- The floating middle piece between a motor's hub and a wheel's hub, whose axes may lie up to 1 mm apart.
- All distances are from the shoulder of the motor hub, which is 25 mm across.
- On that shoulder stands a tongue across the full diameter, 9.95 mm wide and 3 mm high. The motor's 6 mm shaft goes on through it to 7.5 mm.
- The wheel hub's face is at 5 mm. A slot 10 mm wide and 3 mm deep runs right across it.
- To change a wheel, its hub is slid out sideways along this slot.
- 1.2 N m at peak, both ways, at 100 rpm; no grease.
- Yearly need: two.

Two hubs with offset axes can turn together if the piece between them slides one way on the first and at right angles on the second. So the disc has a 10 mm slot for the motor hub's tongue and, crossed to it on the other face, a 9.95 mm tongue for the wheel hub. The straight tongue also lets the wheel hub slide off.

Acetal runs dry against metal. At 1.2 N m the flanks see about 5 MPa at their outer ends. The blank is turned to 25 mm, then slot and tongue are milled.

The body is 4.5 mm thick in a 5 mm gap, so it floats with 0.25 mm at each face. The slot is 3 mm deep and leaves a 1.5 mm web under the tongue. An 8 mm bore clears the 6 mm shaft by 1 mm all round, which is just the offset asked for.

The model, in CadQuery:

```python
"""Coupling disc. A slot along y for the motor hub, and a tongue along x for the wheel hub.

z = 0 is the slotted face, 0.25 from the motor hub's shoulder, and z points to the wheel hub."""

import cadquery as cq

RIGHT, LEFT = 1, -1
SIDES = (RIGHT, LEFT)
COUPLING_D = 25
COUPLING_BORE = 8
TONGUE_SLOT = 10
TONGUE_W = 9.95
TONGUE_H = 3
DISC_T = 4.5


slot = cq.Workplane("XY").rect(TONGUE_SLOT, COUPLING_D).extrude(TONGUE_H)
tongue_sides = (
    cq.Workplane("XY", origin=(0, 0, DISC_T))
    .pushPoints([(0, s * (TONGUE_W + COUPLING_D) / 2) for s in SIDES])
    .rect(COUPLING_D, COUPLING_D)
    .extrude(TONGUE_H)
)

disc = (
    cq.Workplane("XY")
    .circle(COUPLING_D / 2)
    .circle(COUPLING_BORE / 2)
    .extrude(DISC_T + TONGUE_H)
    .cut(slot)
    .cut(tongue_sides)
)

result = disc
```
